Each motor controller on our spraying drone has a status lamp on its board, under a painted metal lid. The pilot reads its colour from a few metres away. Your part closes the lid's window and lets the light out.

Take the window's centre on the lid's outer face as datum. The opening is 5.8 × 23.8 mm there, with 2 mm corners, and widens slightly inward. The lid is 2 mm thick. The face round it is flat for 5.4 mm from the centre toward the lid's end, and for 18 mm each way along the window. Clear potting fills the space below.

There is no mechanical load beyond a knock or a wiping hand. Sun, spray and hosing. 8,000 a year.

It must be clear, tough and tight, so I choose polycarbonate, injection-moulded in a polished tool. The grade must be UV-stabilised, because plain polycarbonate yellows and turns brittle in the sun.

A plate flush in the window would have only its thin edge to glue. I lay it on the lid instead. The cap is 10 × 30 mm, so it overlaps the opening by 2.1 mm at the sides and 3.1 mm at the ends, which gives a continuous ledge for adhesive. It stays within the 5.4 mm of flat face toward the lid's end.

Underneath, a 5.5 × 23.5 mm step drops into the window. With 0.15 mm of play each side it centres the lens while the glue sets. It is 1.2 mm deep, so it ends inside the 2 mm lid. The cap is 1.4 mm thick. Its edges lean only 8° from upright, or 0.2 mm over their height. That frees the cap from the tool, but leaves a step that a cloth or a hose jet can catch, so the glued ledge has to hold against both.

The model, in OpenSCAD:

```openscad
// ESC lens.

$fn = 96;

LENS = [10, 30, 3];  // width, length, corner radius
LENS_H = 1.4;

// A rounded rectangle at z = 0, extruded up by h, narrowing by its draft.
module pad(w, l, r, h, draft = 0) {
    hull()
        for (x = [-1, 1], y = [-1, 1])
            translate([x * (w / 2 - r), y * (l / 2 - r), 0])
                cylinder(h = h, r1 = r, r2 = r - h * tan(draft));
}

union() {
    pad(LENS[0], LENS[1], LENS[2], LENS_H, 8);
    mirror([0, 0, 1])
        pad(LENS[0] - 4.5, LENS[1] - 6.5, 1.8, 1.2, 3);
}
```
